The front half of a toy robot's left upper arm joins a shoulder tongue to a turning elbow peg, and meets a back half through which the screws enter at the spread axis and at 3 mm outboard, 14 mm below it. From that axis, the tongue is 8 mm thick with a 9.8 mm radius, thinned to 3 mm round a 6.2 mm eye, behind which a 6 × 1.5 mm friction ring is to be squeezed to 1.2 mm thick, and has a curved slot 2.35 mm wide at 6.7 mm radius, with the centres of its round ends 53.7° inboard and 68.7° outboard of plumb, which must end the arm's spread at 10° and 70°; the peg's axis lies 3 mm outboard, and above the arm's lower end at 24.4 mm it has a 9 mm journal, a 12.4 mm flange from 2 to 3.6 mm up, and a friction ring at 4.7 mm, to be squeezed to 11.4 mm across. A push of 5 N at the fingertips, 130 mm from the spread axis, must do no harm; 60,000 a year.

The push puts 5 × 130 = 650 N mm on the spread stop, or 97 N at 6.7 mm radius, shared with the back half. I stop the arm with a curved wall, 2 mm thick and 65° long, that runs in the tongue's slot. The slot spans 122.4° between the centres of its round ends, and draft thickens the wall to 2.05 mm at the face of the tongue's 3 mm web, where a play of 0.15 mm adds 1.3° at each end. That leaves 122.4 − 65 + 2.6 = 60° of travel, from 10° to 70°. Pushed on its end, the wall is loaded along its 7.6 mm length, its stiff way.

The shell is moulded ABS, 1.6 mm thick, parted on the arm's middle plane so that it pulls straight. A 6 mm journal grows from it through the eye and 3.7 mm into the back half, and takes the hinge screw in its core. A second boss takes the other screw. Both holes are blind, so the front shows none.

At the lower end a 9.25 mm half bore carries the peg, with room for its flange behind the end wall. A rib, 1.6 mm wide at its crest, squeezes the ring. A fork slot 4.25 mm deep clears the tongue.

CAD program (CadQuery, mm):

```python
"""Left upper arm front.

It lies with its parting on Plane.XY and the spread axis on z: u (x) runs outboard, v (y) up the arm, h (z) to the front.
"""

import math
import cadquery as cq

ARM_OFFSET = 3
TWIST_AT = 24.4
WALL = 1.6
DRAFT = 0.7
TAPER = math.tan(math.radians(DRAFT))
PLAY = 0.25  # of a running fit, on its diameter
DEEP = 34  # beyond any crest
PILOT_D, BOSS_D = 1.8, 4.8
SPIGOT_D, SPIGOT_H = 4.2, 1  # a boss nests in its tube
SQUEEZED = 1.2
LIMB_PEG = (9, 1.7, 3.6)  # a twist peg: diameter; how far its flange stands out, and where it ends
FLANGE_FROM, RING_OVER, TIP_OVER = 2, 1.1, 2.9  # along a twist peg; O-ring and tip count from the end of the flange
HINGE_D = 6
SHOULDER_EYE = 1.5
UPPER = (
    (-TWIST_AT, -7.3, 13, 10, 0.6, 0.6, 3), (-14.5, -7.4, 13.2, 10.2, 0.6, 0.6, 3), (-12, -7.5, 12.6, 10.2, 0.61, 0.6, 2.9), (-10, -8, 12.5, 10.3, 0.62, 0.6, 2.8), (-6, -9.7, 12.2, 10.5, 0.64, 0.62, 2),
    (0, -10.8, 11.7, 10.6, 0.66, 0.66, 1), (4, -10.1, 10.8, 10.2, 0.66, 0.66, 0.6), (7.2, -7.8, 8.5, 8.8, 0.66, 0.66, 0.5), (9.4, -4.8, 5.4, 6.6, 0.64, 0.64, 0.4), (10.6, -1.6, 2.2, 3.4, 0.6, 0.6, 0.3))
PIVOT_R, PIVOT_W = 9.8, 4  # the tongue, and half its width
STOP_R, STOP_D, STOP_ARC = 6.7, 2, 65  # the curved wall in each half of the upper arm that ends the spread
UPPER_SCREW = (ARM_OFFSET, -14)


def polar(r, degrees, centre=(0, 0)):
    return centre[0] + r * math.cos(math.radians(degrees)), centre[1] + r * math.sin(math.radians(degrees))


def apart(a, b):
    return math.hypot(b[0] - a[0], max(abs(q - p) for p, q in zip(a[1:4], b[1:4])))


def traced(rows):
    """Close rows on curves that pass through the given ones and never overshoot them."""
    steps = [apart(a, b) for a, b in zip(rows, rows[1:])]
    rates = [[(q - p) / h for p, q in zip(a, b)] for a, b, h in zip(rows, rows[1:], steps)]
    slopes = [rates[0], *([2 * p * q / (p + q) if p * q > 0 else 0 for p, q in zip(a, b)] for a, b in zip(rates, rates[1:])), rates[-1]]
    out = []
    for k, h in enumerate(steps):
        count = math.ceil(h / 0.25)
        for t in (i / count for i in range(count)):
            out.append([(1 + 2 * t) * (1 - t) ** 2 * a + t * (1 - t) ** 2 * h * p + t * t * (3 - 2 * t) * b + t * t * (t - 1) * h * q
                        for a, b, p, q in zip(rows[k], rows[k + 1], slopes[k], slopes[k + 1])])
    return [*out, list(rows[-1])]


def between(rows, keys, key):
    k = min(max(sum(one <= key for one in keys), 1), len(keys) - 1)
    t = (key - keys[k - 1]) / (keys[k] - keys[k - 1])
    return [p + t * (q - p) for p, q in zip(rows[k - 1], rows[k])]


def sunk(rows, wall):
    """The rows of the face that lies one wall further in."""
    keys, out = [r[0] for r in rows], []
    for key in keys:
        v = keys[0] + wall + (key - keys[0]) * (1 - 2 * wall / (keys[-1] - keys[0]))
        near = [(between(rows, keys, v + wall * math.sin(a)), wall * math.cos(a)) for a in (k * math.pi / 24 for k in range(-12, 13))]
        row = between(rows, keys, v)
        row[1] = max(r[1] + d for r, d in near)
        row[2], row[3] = (min(r[i] - d for r, d in near) for i in (2, 3))
        out.append(row)
    return out


def arch(row, low, tilt, lean):
    """One half of a section, from u to u over the crest. Its flanks lean in for draft, and an end section tilts for the same reason."""
    v, u0, u1, high, k0, k1, crest = row
    spot = lambda u, h: cq.Vector(u, v + tilt * h, h)
    edges = []
    for u, k in ((u0, k0), (u1, k1)):
        rise, run = k * (high - low), crest - u
        slant = math.copysign(min(lean * 0.02 * rise, 0.3 * abs(run)), run)
        edges.append(cq.Edge.makeBezier([spot(u, low), spot(u + slant, low + rise), spot(crest - k * run, high), spot(crest, high)]))
    return cq.Wire.assembleEdges([*edges, cq.Edge.makeLine(spot(u1, low), spot(u0, low))])


def skin(rows, wall=0.0, step=3.5):
    """The front half of a smooth body through the rows, reaching a little past the parting. With a wall, the room inside."""
    rows = traced(rows)
    rows = sunk(rows, wall) if wall else rows
    run = [0]
    for a, b in zip(rows, rows[1:]):
        run.append(run[-1] + apart(a, b))
    count = max(round(run[-1] / step), 5)
    rows = [between(rows, run, run[-1] * k / count) for k in range(count + 1)]
    wires = []
    for k, row in enumerate(rows):
        a, b = rows[max(k - 1, 0)], rows[min(k + 1, count)]
        lean, tilt, low = min(apart(a, b) / (b[0] - a[0]), 3), TAPER * (1 - 2 * k / count) ** 3, -0.3 - wall / 4
        wires.append(arch(row, low, tilt, lean))
    return cq.Workplane(obj=cq.Solid.makeLoft(wires))


def turned(*profile, at=(0, 0)):
    """A body of revolution about z through the points (r, z)."""
    return (
        cq.Workplane("XZ")
        .polyline(profile)
        .close()
        .revolve(360, (0, 0, 0), (0, 1, 0))
        .rotate((0, 0, 0), (0, 0, 1), 200)
        .translate((*at, 0))
    )


def post(at, d, h0=-1.0, h1=DEEP, grow=1):
    """A boss or core pin, d across at h0, with draft toward h1."""
    wide = d / 2 + grow * TAPER * (h1 - h0)
    return turned((0, h0), (d / 2, h0), (wide, h1), (0, h1), at=at)


def prism(points, h0=-1.0, h1=DEEP, grow=1.0):
    """A polygon, counter-clockwise, at its size at h0, with draft toward h1."""
    wire = lambda corners, h: cq.Wire.makePolygon([cq.Vector(*p, h) for p in corners], close=True)
    return cq.Workplane(obj=cq.Solid.makeLoft([wire(points, h0), wire(widened(points, grow * TAPER * (h1 - h0)), h1)], True))


def widened(points, by):
    out = []
    for a, b, c in zip([points[-1], *points], points, [*points[1:], points[0]]):
        n, m = (cq.Vector(q[1] - p[1], p[0] - q[0], 0).normalized() for p, q in ((a, b), (b, c)))
        out.append((cq.Vector(*b, 0) + (n + m) * (by / (1 + n.dot(m)))).toTuple()[:2])
    return out


def rib(u0, u1, v0, v1):
    return prism([(u0, v0), (u1, v0), (u1, v1), (u0, v1)])


def ceiling(room, at):
    """Where a core pin ends: at the wall's level."""
    line = cq.Edge.makeLine(cq.Vector(*at, 0), cq.Vector(*at, DEEP))
    return max(point.Z for point in line.intersect(room.val()).Vertices()) - 0.2


def pilot(at, mouth, end):
    """The drafted hole for a thread-forming screw."""
    return post(at, PILOT_D + 0.1, mouth - 0.1, end, -0.75)


def on_twist_axis(shape):
    """Lays a body of revolution along v, at the end of the arm."""
    return shape.rotate((0, 0, 0), (1, 0, 0), -90).translate((ARM_OFFSET, -TWIST_AT, 0))


def twist_rib(peg):
    """Inside the end wall of a half shell: the rib that the O-ring rubs in."""
    d, _, top = peg
    wide, ring = d / 2 + 4.6, top + RING_OVER - TWIST_AT
    return rib(ARM_OFFSET - wide, ARM_OFFSET + wide, ring - 0.8, ring + 0.8)


def twist_bore(peg):
    """Journal, and room for the peg's flange and O-ring."""
    d, out, top = peg
    r, flange, ring, tip = (d + PLAY) / 2, d / 2 + out + 0.2, d / 2 + SQUEEZED, top + TIP_OVER
    return on_twist_axis(turned((0, -1), (r, -1), (r, FLANGE_FROM - 0.2), (flange, FLANGE_FROM - 0.2), (flange, top + 0.2), (ring, top + 0.2), (ring, tip), (0, tip)))


def end_bevel(r, wide):
    """Round the end of a link, on a twist axis."""
    return on_twist_axis(turned((r - wide - 1, -1), (r + 4, -1), (r + 4, wide + 4)))


def screw_spigot(at):
    return turned((0, -SPIGOT_H), (SPIGOT_D / 2 - 0.3, -SPIGOT_H), (SPIGOT_D / 2, 0.3 - SPIGOT_H), (SPIGOT_D / 2, 0.2), (0, 0.2), at=at)


def hinge_journal(eye, tip):
    """The journal of a friction hinge; its screw draws the other half down on an O-ring beside the eye."""
    r = lambda h: HINGE_D / 2 + 0.8 * TAPER * h
    return turned((0, eye + 0.2), (r(eye), eye + 0.2), (r(0.3 - tip), 0.3 - tip), (r(-tip) - 0.3, -tip), (0, -tip))


def arc_slot(radius, a0, a1, d, h0, h1, grow=0):
    """A curved slot or wall, d across at h0."""
    middle = (a0 + a1) / 2

    def wire(half, h):
        inner, outer = radius - half, radius + half
        return (
            cq.Workplane("XY", origin=(0, 0, h))
            .moveTo(*polar(outer, a0))
            .threePointArc(polar(outer, middle), polar(outer, a1))
            .threePointArc(polar(half, a1 + 90, polar(radius, a1)), polar(inner, a1))
            .threePointArc(polar(inner, middle), polar(inner, a0))
            .threePointArc(polar(half, a0 + 270, polar(radius, a0)), polar(outer, a0))
            .wire()
            .val()
        )

    return cq.Workplane(obj=cq.Solid.makeLoft([wire(d / 2, h0), wire(d / 2 + grow * TAPER * (h1 - h0), h1)], True))


def shoulder_slot():
    """The fork for the pivot's tongue."""
    corners = [(-20, -PIVOT_R - 0.9), (7, -PIVOT_R - 0.9), (9, -4.6), (20, -4.6), (20, 20), (-20, 20)]
    return prism(corners, -2, PIVOT_W + 0.25, -1)


def make_left_upper_arm_front():
    room = skin(UPPER, WALL, step=2.4)
    hinge_tip = SHOULDER_EYE + SQUEEZED + SPIGOT_H

    # the inner features stay standing in the room
    hollow = (
        room.union(shoulder_slot())
        .cut(post((0, 0), HINGE_D + 2.2, SHOULDER_EYE))
        .cut(post(UPPER_SCREW, BOSS_D))
        .cut(twist_rib(LIMB_PEG))
        .cut(arc_slot(STOP_R, -90 - STOP_ARC, -90, STOP_D, -0.5, 12, 1))
    )
    below = cq.Workplane("XY", origin=(0, 0, -DEEP)).box(400, 400, DEEP, centered=(True, True, False))

    return (
        skin(UPPER, step=2.4)
        .cut(hollow)
        .cut(below)
        .cut(twist_bore(LIMB_PEG))
        .cut(end_bevel(10.2, 0.7))
        .union(screw_spigot(UPPER_SCREW))
        .cut(pilot(UPPER_SCREW, -SPIGOT_H, ceiling(room, UPPER_SCREW)))
        .union(hinge_journal(SHOULDER_EYE, hinge_tip))
        .cut(pilot((0, 0), -hinge_tip, ceiling(room, (0, 0))))
    )


result = make_left_upper_arm_front()
```
